- Purpose: link a toy robot's leg to two cranks that turn in step, so that the leg circles upright.
- Datum: x outward from the robot's middle plane; y and z from the lower crank pin.
- Crank pins: acetal, 4 mm, at z 0 and 20, ending at x 13.5. The discs behind them end at x 10.3. The upper pin takes a 2 mm screw with a 5.5 washer head.
- Torso wall outside: x 16.65, from about z 16 upward when the leg is lowest, and from about z 5 when it is highest.
- Room: 5.9 fore and aft, 4.8 below the lower pin.
- Thigh: a square socket in line with the lower pin, 8.05 wide at x 16.4, narrowing 0.6° a side, to x 36.8. In it stands a 4.2 boss, ending at x 27.8, for a 2 mm screw driven from the robot's middle.
- Load: 67 N sideways at the foot, 86 below; 50 rpm, greased.
- 400,000 a year.

Discs and torso wall leave 6.35 mm, so the plate is 6 mm thick and 11 mm wide. With so little depth I need a very strong resin, and take a partly aromatic polyamide with 50 per cent glass, which keeps about 200 MPa when moist. So much glass needs a hardened mould, and polished cores for the eyes, which run on acetal.

The eyes are 4.15 mm, for 0.15 mm of play. The upper one is counterbored, so the washer head lies sunk and bears on the pin, while the plate stays free to turn.

A square peg of 8 mm goes into the thigh and can't turn there. It is hollow: the leg screw passes through the lower eye and seats on a web 1.5 mm thick inside. The peg's root is eased with a small chamfer on its upper side.

A groove between the eyes, 1.8 mm wide and 2.6 mm deep, cores out the thick part. It leaves a modulus of about 55 mm³. The pull of 67 N, on about 100 mm to the groove's top, then gives 122 MPa. PA6 with 30 per cent glass, which keeps about 110 MPa when moist, would miss that by a tenth.

The upper eye is weaker still. With the leg at its lowest, a foot pulled outward levers the plate between the wall's edge at z 16 and the disc behind the plate's top at z 27. At z 19 the lever is still 102 × 8/11, or 74 mm, and eye and counterbore leave a modulus of only about 33 mm³, so 67 N gives 150 MPa. In PA6 with 30 per cent glass the plate would bear about 49 N, over a quarter too little. In the resin chosen it bears about 89 N, a third more than it must. The gate lies at one end of the plate, so that no weld line crosses the narrow flanks of this eye.

CAD program (CadQuery, mm):

```python
"""Leg plate. Hangs on both crank pins, kept on the upper one by a sunk screw, and slides between discs and torso. Its hollow peg carries the leg."""

import math
import cadquery as cq

WALL = 1.5
PIN_DRAFT = 0.6
SCREW = {2.3: (1.8, 2.5, 4.8, 4.8), 2.0: (1.6, 2.2, 4.2, 4.2), 1.7: (1.3, 1.9, 3.6, 3.8)}
CRANK_SPACING = 20
CRANK_PIN_D = 4
CRANK_PIN_END = 13.5
PLATE_X, PLATE_THICK, PLATE_WIDTH, PLATE_GROOVE, EYE_PLAY = 10.4, 6, 11, (1.8, 2.6), 0.15  # in partly aromatic polyamide with 50 per cent glass the plate bears about 89 N sideways at the foot
PLATE = [(-4.3, 2), (CRANK_SPACING + 7, 3)]  # height and corner radius, from the lower crank pin
PLATE_SCREW_HEAD = 5.5
HIP_PEG, HIP_SEAT_X, HIP_PEG_END = 8, 27.8, 35

outside, eye, (groove, depth) = PLATE_X + PLATE_THICK, (CRANK_PIN_D + EYE_PLAY) / 2, PLATE_GROOVE
mouth, boss, head = [(PLATE_X, 0), (PLATE_X, eye + 0.3), (PLATE_X + 0.3, eye)], SCREW[2.0][3] / 2, PLATE_SCREW_HEAD / 2

(bottom, bottom_radius), (top, top_radius) = PLATE
plate_outline = (
    cq.Sketch()
    .push([(0, (bottom + top) / 2)])
    .rect(PLATE_WIDTH, top - bottom)
    .reset()
    .vertices("<Y")
    .fillet(bottom_radius)
    .reset()
    .vertices(">Y")
    .fillet(top_radius)
    .reset()
)
plate = (
    cq.Workplane("YZ", origin=(PLATE_X, 0, 0))
    .placeSketch(plate_outline)
    .extrude(PLATE_THICK, taper=1)
    .faces(">X")
    .edges()
    .fillet(0.8)
)

# the peg has its nominal size at the plate's outside and starts within the plate
peg_start = PLATE_X + 1
grow = (outside - peg_start) * math.tan(math.radians(PIN_DRAFT))
peg_outline = cq.Sketch().rect(HIP_PEG + 2 * grow, HIP_PEG + 2 * grow).vertices().fillet(1.5 + grow).reset()
peg = (
    cq.Workplane("YZ", origin=(peg_start, 0, 0))
    .placeSketch(peg_outline)
    .extrude(HIP_PEG_END - peg_start, taper=PIN_DRAFT)
    .faces(">X")
    .edges()
    .fillet(0.5)
)

# eases the peg's root
root = (
    cq.Workplane("XZ")
    .polyline([(outside - 1, 3), (outside + 0.8, 3), (outside + 0.8, HIP_PEG / 2 - 0.1),
               (outside, HIP_PEG / 2 + 0.7), (outside - 1, HIP_PEG / 2 + 0.7)])
    .close()
    .extrude(2.5, both=True)
)

lower_bore = (
    cq.Workplane("XY")
    .polyline([*mouth, (CRANK_PIN_END, eye), (HIP_SEAT_X - WALL, eye - 0.12), (HIP_SEAT_X - WALL, 1.1), (HIP_SEAT_X, 1.1),
               (HIP_SEAT_X, boss + 0.1), (HIP_PEG_END, boss + 0.25), (HIP_PEG_END, 0)])
    .close()
    .revolve(360, (0, 0, 0), (1, 0, 0))
)

upper_bore = (
    cq.Workplane("XY", origin=(0, 0, CRANK_SPACING))
    .polyline([*mouth, (CRANK_PIN_END - 0.1, eye), (CRANK_PIN_END - 0.1, head + 0.2), (outside, head + 0.3), (outside, 0)])
    .close()
    .revolve(360, (0, 0, 0), (1, 0, 0))
)

# cored out
groove_bottom, groove_top = 6, CRANK_SPACING - 4.5
groove_outline = (
    cq.Sketch()
    .push([(0, (groove_bottom + groove_top) / 2)])
    .rect(groove, groove_top - groove_bottom)
    .reset()
    .vertices()
    .fillet(0.8)
    .reset()
)
core = cq.Workplane("YZ", origin=(outside, 0, 0)).placeSketch(groove_outline).extrude(-depth, taper=1)

result = plate.union(peg).union(root).cut(lower_bore).cut(upper_bore).cut(core)
```
